On the foot of an industrial robot, a removable plate closes an opening in the connector plate and carries a small battery board behind it. Technicians take it off to change the cells. Positions are from the opening's centre, across and up.

- Opening: 84 x 134 mm. A flat rubber gasket round it keeps out dust.
- Fixing: four M4 threads in the connector plate, on 100 x 154 mm.
- Board: 72 x 126 mm, on four press-in standoffs with a 5.4 mm knurl, on 62 x 116 mm.
- Lead: about 0.2 m, from the board to the back of the encoder connector on the connector plate. The cells keep the encoders' turn counts while the robot's cabinet is off.
- Two hole plugs, for 32 mm at (-22, 35) and 22 mm at (18, -29). They snap into sheet of 0.8 to 3.2 mm.
- Room: screw heads begin 59 mm to the right near the upper and lower corners. A connector begins 74 mm to the left.
- 600 plates a year, in dusty halls.

This is a flat lid, so it is laser cut from 3 mm S235 and powder coated. Three millimetres is stiff enough to press the gasket between four screws, and still inside the 3.2 mm that the plugs can grip.

The outline is 114 x 168 mm. It overlaps the opening by 15 mm at the sides and 17 at the ends, which gives the gasket its land, and it stays 2 mm clear of the nearest screw heads. The M4 holes are 4.5 mm and lie 7 mm in from the edges.

The standoff holes are drilled after coating, because their size matters: 5.35 mm under a 5.4 mm knurl makes the press fit, and powder in the holes would take up more than that 0.05 mm. With the board fixed to the lid, both come out together, as far as the lead reaches, and the cells can be changed in the hand in front of the opening. The cabinet stays on meanwhile, with its stop button pressed: it then feeds the encoders, which would otherwise lose their turn counts, and the drives are cut. Hands stay out of the opening, because the 400 V poles of the power connector lie behind the connector plate.

The model, in build123d:

```python
"""Service plate. The origin is the connector plate's centre, so the opening's centre lies at (76, -1); y is up, and z runs outward from the gasket's side."""

import math
from collections import namedtuple
from build123d import *

X = Vector(1, 0, 0)
Y = Vector(0, 1, 0)
PITCH = {3: 0.5, 4: 0.7, 5: 0.8, 6: 1, 8: 1.25, 10: 1.5, 12: 1.75, 14: 1.5, 16: 2}  # M14 is a fine thread
CLEAR = {3: 3.4, 4: 4.5, 5: 5.5, 6: 6.6, 8: 9, 10: 11, 12: 13.5, 16: 17.5}
Holes = namedtuple("Holes", "points out d depth thread sink fine", defaults=[0, None, 0])  # thread: its depth; sink: (d, depth, cleared over the face); fine: a fine pitch


def on(origin, out, x=None):
    """The plane at origin that looks along out."""
    return Plane(origin, x or (Y if abs(out.X) > 0.9 else X), out)


def corners_of(w, h, x=0, y=0):
    return [(x + sx * w / 2, y + sy * h / 2) for sx, sy in ((1, 1), (-1, 1), (-1, -1), (1, -1))]


def holes(plane, spots, d, depth, thread=0, sink=None):
    return Holes([plane.from_local_coords(s) for s in spots], plane.z_dir, d, depth, thread, sink)


def pitch_of(h):
    return h.fine or PITCH[h.d]


def tap_drill(h):
    return round(h.d - pitch_of(h) + 0.001, 1)


def shape_of(points):
    """The face within (x, y) corners; a third number rounds that corner."""
    face = Face(Wire.make_polygon([p[:2] for p in points]))
    for p in points:
        if len(p) > 2:
            face = face.fillet_2d(p[2], [face.vertices().sort_by_distance(p[:2])[0]])
    return face


def spun(points, at=Plane.XY):
    """The solid that an outline (r, z) sweeps about the plane's normal."""
    return at.location * Solid.revolve(Plane.XZ.location * shape_of(points), 360, Axis.Z)


def tangents(circles, grow=0):
    """For each of the circles (x, y, r), listed anticlockwise: where a taut band arrives on it, its middle, and where it leaves. A negative radius is a hollow."""
    ways = [math.atan2(b[1] - a[1], b[0] - a[0]) - math.acos((a[2] - b[2]) / math.dist(a[:2], b[:2])) for a, b in zip(circles, [*circles[1:], circles[0]])]
    sweeps = [(ways[k - 1], (ways[k] - ways[k - 1]) % math.copysign(math.tau, circles[k][2])) for k in range(len(circles))]
    return [[(x + (r + grow) * math.cos(a + s * f), y + (r + grow) * math.sin(a + s * f)) for f in (0, 0.5, 1)] for (x, y, r), (a, s) in zip(circles, sweeps)]


def band(circles, grow=0):
    """The face within a taut band round the circles."""
    arcs = tangents(circles, grow)
    return Face(Wire([e for a, b in zip(arcs, [*arcs[1:], arcs[0]]) for e in (Edge.make_three_point_arc(*a), Edge.make_line(a[2], b[0]))]))


def oblong(w, h, r, x=0, y=0):
    """The four corner circles of a rounded rectangle."""
    return [(*c, r) for c in corners_of(w - 2 * r, h - 2 * r, x, y)]


def drill(*patterns):
    """Threads are plain, at their major diameter; a hole ends in the drill's point."""
    for h in patterns:
        r = (tap_drill(h) if h.thread else h.d) / 2
        wall = [(0, -h.depth), (r, -h.depth + 0.6 * r)]
        wall += [(r, -h.thread), (h.d / 2, -h.thread)] if h.thread else []
        d, depth, over = h.sink or (h.d, 0, 0)
        wall += [(h.d / 2, -depth), (d / 2, -depth)] if h.sink else []
        tool = spun([*wall, (d / 2, over), (0, over)])
        add([on(p, h.out).location * tool for p in h.points], mode=Mode.SUBTRACT)


HATCH_T = 3
HATCH_AT = (76, -1)
HATCH_SIZE = (114, 168, 4)
HATCH_PITCH = (100, 154)
BLANKS = [(54, 34, 32), (94, -30, 22)]
BOARD_PITCH = (62, 116)
STANDOFF = (5.4, 12)
Sheet = namedtuple("Sheet", "outline t windows holes")
HATCH_BOLTS, BOARD_BOLTS = corners_of(*HATCH_PITCH, *HATCH_AT), corners_of(*BOARD_PITCH, *HATCH_AT)
HATCH_SHEET = Sheet(oblong(*HATCH_SIZE, *HATCH_AT), HATCH_T, [], [*((*c, CLEAR[4]) for c in HATCH_BOLTS), *BLANKS])
STANDOFF_HOLES = holes(Plane.XY.offset(HATCH_T), BOARD_BOLTS, STANDOFF[0] - 0.05, HATCH_T + 3)


def sheet(s, *patterns):
    with BuildPart() as piece:
        with BuildSketch():
            add(band(s.outline)) if len(s.outline) > 1 else Circle(s.outline[0][2])
            for window in s.windows:
                add(band(window), mode=Mode.SUBTRACT)
            for x, y, d in s.holes:
                with Locations((x, y)):
                    Circle(d / 2, mode=Mode.SUBTRACT)
        extrude(amount=s.t)
        drill(*patterns)
    return piece.part


result = sheet(HATCH_SHEET, STANDOFF_HOLES)
```
